Two frameless motors sit one above the other in the housing of a satellite's momentum wheel. This part holds their stators apart and lets their cables out.

- Datum: the wheel's axis, at the lower stator's upper face.
- Housing bore: 90.04 mm.
- Stators: 90 mm outside, 62 mm inside; the gap between them is 10 mm.
- The housing has two radial holes, 7 mm across, at 80 and 100 degrees, 5 mm above the datum.
- Each motor sends a 2.5 mm and a 2 mm cable through one of these holes, where they are potted.
- Keep the inside free to a radius of 40 mm for the cables' bends.
- Vacuum. Two pieces a year.

The part is a plain ring, and the lathe makes it in two chuckings from 6061.

It is 10 mm long with square ends, since its length sets the stators' positions. The outside is 89.9 mm, which leaves 0.07 mm all round in the bore, so it goes in by hand and still sits central. The bore is 82 mm. That leaves a 4 mm wall to bear on the stators' outer edges and keeps the metal outside the 40 mm radius that the cables use.

Two 7 mm holes match those in the housing, so the cables meet no step. They leave 1.5 mm of wall above and below, enough because the ring is only lightly loaded. About 8 mm of metal stays between them. The end edges have 0.3 mm chamfers, so that the ring starts easily in the bore. The holes' inner edges are rounded by 0.3 mm, because sharp ones could cut the cables that bend into them.

The part in CadQuery (millimetres):

```python
"""Stator spacer."""

import math
import cadquery as cq


def sin(angle):
    return math.sin(math.radians(angle))


def cos(angle):
    return math.cos(math.radians(angle))


WHEEL_STATOR = (90, 62, 20)
WHEEL_GAP = 10
LEAD_HOLE, LEAD_ANGLES = 7, (80, 100)  # the motors' leads leave their end faces through the spacer between them, where they are potted in silicone


def tube(outside, bore, length, lead_in):
    return (
        cq.Workplane("XY")
        .circle(outside / 2)
        .circle(bore / 2)
        .extrude(length)
        .edges("%CIRCLE")
        .chamfer(lead_in)
    )


def lead_hole(radius, z, a):
    plane = cq.Plane(
        origin=(radius * cos(a), radius * sin(a), z),
        xDir=(0, 0, 1),
        normal=(cos(a), sin(a), 0),
    )
    return cq.Workplane(plane).circle(LEAD_HOLE / 2).extrude(-12)


part = tube(WHEEL_STATOR[0] - 0.1, WHEEL_STATOR[0] - 8, WHEEL_GAP, 0.3)
for angle in LEAD_ANGLES:
    part = part.cut(lead_hole(WHEEL_STATOR[0] / 2, WHEEL_GAP / 2, angle))

# the holes' edges at the bore, where the cables bend
result = (
    part.edges()
    .filter(
        lambda e: e.geomType() == "BSPLINE"
        and math.hypot(e.Center().x, e.Center().y) < WHEEL_STATOR[0] / 2 - 2
    )
    .fillet(0.3)
)
```
